- Links the roll motor of a camera gimbal to a second plate at one side, which carries the pitch motor and the camera.
- Datum: the roll axis, at the motor's front face.
- Motor: 28.2 mm across, with four M2 threads on a 12 mm circle, at 45° to the line towards the side plate. Six leads come out of a 3.8 mm bore on the axis.
- Motor terminals: in a pocket 8 mm high and 3.2 mm wide, centred 10.8 mm from the axis towards the side plate. They must stay open to a soldering iron.
- Side plate: at right angles, 4 mm thick and 24.5 mm wide, its near face 30.5 mm from the axis. It has two M2 threads in its end, 14 mm apart.
- Load: about 14 N downwards, 36.5 mm ahead of the motor's face, in a 10 g landing.
- Room: the camera swings past about 14 mm ahead of the motor's face.
- 3,000 a year; mass matters.

The load twists this plate about its length, and the terminals want a hole just where it twists. I mill it from 2 mm 6061-T6 in one set-up, since it is flat and only screwed through.

A 25 mm disc covers the motor's four screws. A neck 18.5 mm wide leads from it and widens to 24.5 mm where the side plate joins. One window, 11.5 mm wide and from 9 to 29.9 mm, opens the terminals and takes out weight. It leaves two strips of 3.5 mm.

Those strips decide the thickness. The twist is 14 × 35.5 = 500 N mm. The strips' centres are 15 mm apart, so each is pushed by 33 N and bends over half its 21 mm: 350 N mm over 3.5 × 2² / 6 = 2.3 mm³, or 150 MPa. The alloy yields at 276 MPa. At 1.5 mm thick the strips would see about 265 MPa, with no margin left.

The centre hole is 4.2 mm, wider than the shaft's bore, and its front edge is chamfered where the leads bend away.

The model, in build123d:

```python
"""Roll plate."""

import math
from build123d import *

ROLL_PLATE_REACH = 30.5  # roll axis to the side plate
THIN, THICK = 2, 4  # plates that are screwed through, plates that are tapped in the edge
FOOT_W = 24.5  # width of all plates where two meet
FOOT_SCREWS = 14  # between the two screws of such a corner
LEAD_IN = 0.3
EDGE_BREAK = 0.2
M2, M3 = 2, 3
CLEAR = {M2: 2.4, M3: 3.4}
MOTOR_PCD = 12
DISC_D, DISC_BORE = 25, 4.2
NECK_W = 18.5
FLARE_FROM, FLARE_TO = 6.5, 2.5  # the neck widens between these distances from the next plate
WINDOW_W, WINDOW_FROM, WINDOW_LAND, WINDOW_R = 11.5, 9, 0.6, 2
NOOK_R = 1.6  # inside corners of the outlines
PCD_SQUARE = [(MOTOR_PCD / 2 * math.cos(math.radians(a)), MOTOR_PCD / 2 * math.sin(math.radians(a))) for a in range(45, 360, 90)]
AHEAD = (Align.MIN, Align.CENTER)


def both_sides(half):
    """An outline that is symmetric about x, from its corners on the +y side."""
    return [*[(x, -y) for x, y in half], *half[::-1]]


def foot_holes(x):
    return [(x, side * FOOT_SCREWS / 2) for side in (-1, 1)]


def plate(face, thickness):
    """A milled plate: the face extruded, with the edges of its upper side broken."""
    with BuildPart() as part:
        extrude(face, amount=thickness)
        chamfer(part.faces().sort_by(Axis.Z)[-1].edges(), EDGE_BREAK)
    return part.part


def window(start, end):
    with BuildSketch() as opening:
        with Locations((start, 0)):
            RectangleRounded(end - start, WINDOW_W, WINDOW_R, align=AHEAD)
    return opening.sketch


def disc_plate_face(reach):
    with BuildSketch() as face:
        Circle(DISC_D / 2)
        Polygon(*both_sides([(0, NECK_W / 2), (reach - FLARE_FROM, NECK_W / 2), (reach - FLARE_TO, FOOT_W / 2), (reach + THICK, FOOT_W / 2)]), align=None)
        fillet([v for v in face.vertices() if abs(abs(v.Y) - NECK_W / 2) < 0.01], NOOK_R)
        add(window(WINDOW_FROM, reach - WINDOW_LAND), mode=Mode.SUBTRACT)
    return face.sketch


reach = ROLL_PLATE_REACH

with BuildPart() as part:
    add(plate(disc_plate_face(reach), THIN))
    with Locations((0, 0, THIN)):
        CounterSinkHole(DISC_BORE / 2, DISC_BORE / 2 + LEAD_IN, counter_sink_angle=90)
    with Locations(*PCD_SQUARE, *foot_holes(reach + THICK / 2)):
        Hole(CLEAR[M2] / 2)

result = part.part
```
